A plate shuttle's drive sticks out of the front of a laboratory cabinet. Its housing must keep fingers off from the sides, front and below, and lead spilled buffer back inside.

Datum: the left face of the drive's beam, the cabinet's front face and the deck's top. The beam is 8 mm thick, runs out 214 mm and lies between 72 and 10 mm below the deck. It has M6 threads 35 and 201 mm out, at 18 and 58 mm below the deck. The moving parts reach 67 mm to the right and 73.5 mm down.

A sheet guard over the screw needs three M4 fixings on the right side, 40, 110 and 180 mm out and 9 mm below the deck. The shuttle's tray passes 12 mm above the deck, so the top stays open. A drip tray's opening begins 13 mm behind the front face. 20 a year.

Three walls and a floor, open above and toward the cabinet, come out of one folded blank, so I use 1.5 mm 5052 sheet, powder coated against the buffer.

The left wall lies flat on the beam and carries the whole piece on four M6 screws. The width of 72 mm leaves 2 mm beside the moving parts. The length of 218 mm leaves 2.5 mm in front of the beam, and the depth of 76 mm leaves 1 mm under the lowest moving part. The rim ends level with the deck, 12 mm under the tray.

At the open end the floor runs on as a lip, 60 mm wide and 15 mm long, so that liquid drops 2 mm inside the drip tray's opening. The floor is level, so a small spill has to be wiped out. The bends leave openings of about 3 mm at the front corners, where a spill would drip out in front of the cabinet. So I have both openings, and the 0.25 mm slits that run up from them between the walls, filled with silicone sealant after coating, before the channel is fitted. The sealant is wiped flush inside, to leave room for the screw's guard. The cut edges are drawn sharp; they are broken 0.25 mm before coating, for the operator's hands.

CAD program (build123d, mm):

```python
"""Channel. Origin: the left bottom edge, in the cabinet's front face."""

from build123d import *

X = Vector(1, 0, 0)
ON = (Align.CENTER, Align.CENTER, Align.MIN)
CUT = Mode.SUBTRACT
CLEAR = {3: 3.4, 4: 4.5, 5: 5.5, 6: 6.6, 8: 9}
SKIN = 1.5  # sheet of all covers; the cut edges of covers and plates are broken 0.25 before they are coated
CORNER_GAP = 0.25  # between the walls of a folded box
DECK_Z = 900
CHANNEL_W = 72
CHANNEL_H = 76
CHANNEL_L = 218
CHANNEL_SCREWS = [(y, z) for y in (-201, -35) for z in (842, 882)]
LIP_L = 15
GUARD_Z = 880
GUARD_SCREWS = [(y, GUARD_Z + 11) for y in (-180, -110, -40)]


def facing(spots, way):
    return [Plane(spot, z_dir=way).location for spot in spots]


def rod(d, spots, way, length, mode=Mode.ADD):
    with Locations(*facing(spots, way)):
        Cylinder(d / 2, length, align=ON, mode=mode)


def slab(x0, x1, y0, y1, z0, z1, mode=Mode.ADD):
    with Locations(((x0 + x1) / 2, (y0 + y1) / 2, (z0 + z1) / 2)):
        Box(abs(x1 - x0), abs(y1 - y0), abs(z1 - z0), mode=mode)


def drilled(d, spots, way, depth):
    rod(d, spots, way, depth, CUT)


def outline(points, plane=Plane.XY):
    with BuildSketch(plane) as sketch:
        with BuildLine():
            Polyline(*points, close=True)
        make_face()
    return sketch.sketch


def pan(plane, w, h, t, flanges=None):
    """Sheet w x h over its outer faces, lying on plane. flanges: outer height by side, in degrees from the plane's x; bend radius t."""
    flanges, r = flanges or {}, 2 * t
    half = {0: w / 2, 90: h / 2, 180: w / 2, 270: h / 2}
    flat = {side: half[side] - r * (side in flanges) for side in half}
    extrude(outline([(flat[0], flat[90]), (-flat[180], flat[90]), (-flat[180], -flat[270]), (flat[0], -flat[270])], plane), t, dir=plane.z_dir)
    for side, high in flanges.items():
        out = plane.x_dir.rotate(Axis((0, 0, 0), plane.z_dir), side)
        along, before, after = out.cross(plane.z_dir), (side + 90) % 360, (side - 90) % 360
        root = Plane(plane.origin + out * flat[side] + plane.z_dir * r - along * flat[before], x_dir=out, z_dir=along)
        with BuildSketch(root) as bend:
            Circle(r)
            Circle(t, mode=CUT)
            Rectangle(r, r, align=(Align.MIN, Align.MAX), mode=Mode.INTERSECT)
        length = flat[before] + flat[after]
        extrude(bend.sketch, length, dir=along)
        lap = [(end in flanges) * ((r if side in (90, 270) else t) - CORNER_GAP) for end in (before, after)]  # closes a box's corners
        extrude(outline([(t, 0), (r, 0), (r, high - r), (t, high - r)], root.offset(-lap[0])), length + sum(lap), dir=along)


# Its two front corners are filled with silicone sealant after coating, flush inside; they are drawn open
with BuildPart() as channel:
    pan(Plane((CHANNEL_W / 2, -CHANNEL_L / 2, 0)), CHANNEL_W, CHANNEL_L, SKIN, dict.fromkeys((0, 180, 270), CHANNEL_H))
    slab(4 * SKIN, CHANNEL_W - 4 * SKIN, 0, LIP_L, 0, SKIN)  # leads spills into the drip tray
    drilled(CLEAR[6], [(0, y, z - DECK_Z + CHANNEL_H) for y, z in CHANNEL_SCREWS], X, SKIN)
    drilled(CLEAR[4], [(CHANNEL_W, y, z - DECK_Z + CHANNEL_H) for y, z in GUARD_SCREWS], -X, SKIN)

result = channel.part
```
